This wall closes the front corner of a milling gantry's chip hood, 25 a year, between a flat end panel and the gantry's beam; distances are from the hood's middle plane, from the end panel's outer face, and up from the floor. The end panel reaches 560 out and stands from 1,040 to 1,598, backed by a post 50 wide centred on its edge with M5 threads at 573 out, heights 1,130 and 1,550; the beam's end plate has its outer face 894 out and M6 threads 590 and 745 back, heights 1,130 and 1,310, shared with a cover sheet laid on from outside. A frame arm inside stays 788 out from 24 to 95 back, then runs to 886 out at 555 back, and three rubber curtains hang inside the wall at height 1,062, each from two points 150 apart.

The wall has to get from 894 out at the beam to the end panel's edge at 560, round a slanting arm. One sheet with two bends does it and leaves no seam for chips. It is DC01, 2 thick, laser cut, bent and powder coated.

The first leg lies flat on the beam's end plate, under the cover sheet, and the same four screws hold both. The second slants in at 12 degrees, like the arm, and stays about 5 to 20 outside it. The third turns across the end and stops 1 short of the end panel, where two screws hold it to the shared post. Height and edges follow the end panel, from 1,040 to 1,598.

The holes are 7.5 for M6 and 6.5 for M5, to take up bending errors over about 1.1 m of sheet. Six 6 mm holes along the lower edge take clinched studs, so the curtains need no screws from outside.

CAD program (FreeCAD, mm):

```python
"""Front hood corner.

Distances back from the end panel run along +x, and the panel's outer face is at x = -720.
y = 0 is the hood's middle plane, with this wall on the -y side; z = 0 is the floor.
"""

import math
import FreeCAD as App
import Part
from FreeCAD import Vector

RIGHT = Vector(1, 0, 0)
LEFT = Vector(-1, 0, 0)
BACK = Vector(0, 1, 0)
UP = Vector(0, 0, 1)
SHEET = 2


def spread(pitch, count, middle=0):
    return [middle + pitch * (k - (count - 1) / 2) for k in range(count)]


def mid(span):
    return (span[0] + span[1]) / 2


def grid(xs, ys, zs):
    xs, ys, zs = (v if isinstance(v, (list, tuple)) else [v] for v in (xs, ys, zs))
    return [Vector(x, y, z) for x in xs for y in ys for z in zs]


side = -1

BRIDGE_X = (-62, 138)
HOOD_HALF = 898
HOOD_X, HOOD_Z, PANEL_HALF = (-720, 200), (1040, 1612), 560
CAP_END = -210
WING_ANGLE = 12
WING_TOP = 1598
WING_BEND = CAP_END - 10
WING_HALF = HOOD_HALF - SHEET - (WING_BEND - HOOD_X[0]) * math.tan(math.radians(WING_ANGLE))
CAP_SCREWS = grid((-130, 25), side * HOOD_HALF, (1130, 1310))
WING_SCREWS = grid(HOOD_X[0], side * (PANEL_HALF + 13), (1130, 1550))
STUD_Z = 1062
SIDE_CURTAIN = 405
INWARD = Vector(0, -side, 0)
WING_TURN = App.Rotation(UP, side * WING_ANGLE)
WING_INWARD = WING_TURN.multVec(INWARD)
WING_MIDDLE = Vector(mid((WING_BEND, HOOD_X[0])), side * mid((HOOD_HALF - SHEET, WING_HALF)), STUD_Z)
# Each bar: its middle on the sheet's inner face, the way into the hood, the way along the bar
WING_BARS = [
    (Vector(WING_BEND + 6 + SIDE_CURTAIN / 2, side * (HOOD_HALF - 2 * SHEET), STUD_Z), INWARD, RIGHT),
    (WING_MIDDLE + WING_INWARD * SHEET, WING_INWARD, WING_TURN.multVec(RIGHT)),
    (Vector(HOOD_X[0] + SHEET, side * mid((PANEL_HALF, WING_HALF)), STUD_Z), RIGHT, BACK),
]
STUD = (6, 15)
SHORT_STUDS = spread(150, 2)


def outline(*corners):
    """A closed outline; a corner's third number is its radius."""
    points = [Vector(corner[0], corner[1], 0) for corner in corners]
    turns = []
    for k, (corner, point) in enumerate(zip(corners, points)):
        if len(corner) < 3:
            turns.append([point])
            continue
        radius = corner[2]
        before = (points[k - 1] - point).normalize()
        after = (points[(k + 1) % len(points)] - point).normalize()
        half = before.getAngle(after) / 2
        reach = radius / math.tan(half)
        middle = point + (before + after).normalize() * (radius / math.sin(half) - radius)
        turns.append([point + before * reach, middle, point + after * reach])
    edges = []
    for turn, following in zip(turns, turns[1:] + turns[:1]):
        if len(turn) == 3:
            edges.append(Part.Arc(*turn).toShape())
        edges.append(Part.LineSegment(turn[-1], following[0]).toShape())
    return Part.Face(Part.Wire(edges))


def bent(line, thick):
    """The section of bent sheet that lies to the left of a line; a corner's third number is its inside radius."""
    points = [Vector(corner[0], corner[1], 0) for corner in line]
    ways = [(b - a).normalize() for a, b in zip(points, points[1:])]
    near, far = [], []
    for corner, point, before, after in zip(line, points, ways[:1] + ways, ways + ways[-1:]):
        other = point + Vector(-before.y - after.y, before.x + after.x, 0) * (thick / (1 + before.dot(after)))
        left = before.cross(after).z > 0
        near.append((point.x, point.y, *[r + thick * left for r in corner[2:]]))
        far.append((other.x, other.y, *[r + thick * (not left) for r in corner[2:]]))
    return outline(*near, *far[::-1])


def holes(spots, way, d, grip):
    """Drills for holes that start at spots and pass through grip, against way."""
    return [Part.makeCylinder(d / 2, grip + 2, spot + way, way * -1) for spot in spots]


wall = side * (HOOD_HALF - SHEET)
line = [(BRIDGE_X[1], wall), (WING_BEND, wall, 2), (HOOD_X[0], side * WING_HALF, 2), (HOOD_X[0], side * (PANEL_HALF + 1))]
wing = bent(line[::side], SHEET).extrude(UP * (WING_TOP - HOOD_Z[0]))
wing.translate(UP * HOOD_Z[0])

drills = holes(CAP_SCREWS, Vector(0, side, 0), 7.5, 2 * SHEET)
drills += holes(WING_SCREWS, LEFT, 6.5, SHEET)
for middle, way, along in WING_BARS:
    drills += holes([middle + along * x for x in SHORT_STUDS], way, STUD[0], SHEET)

result = wing.cut(drills)
Part.show(result)
```
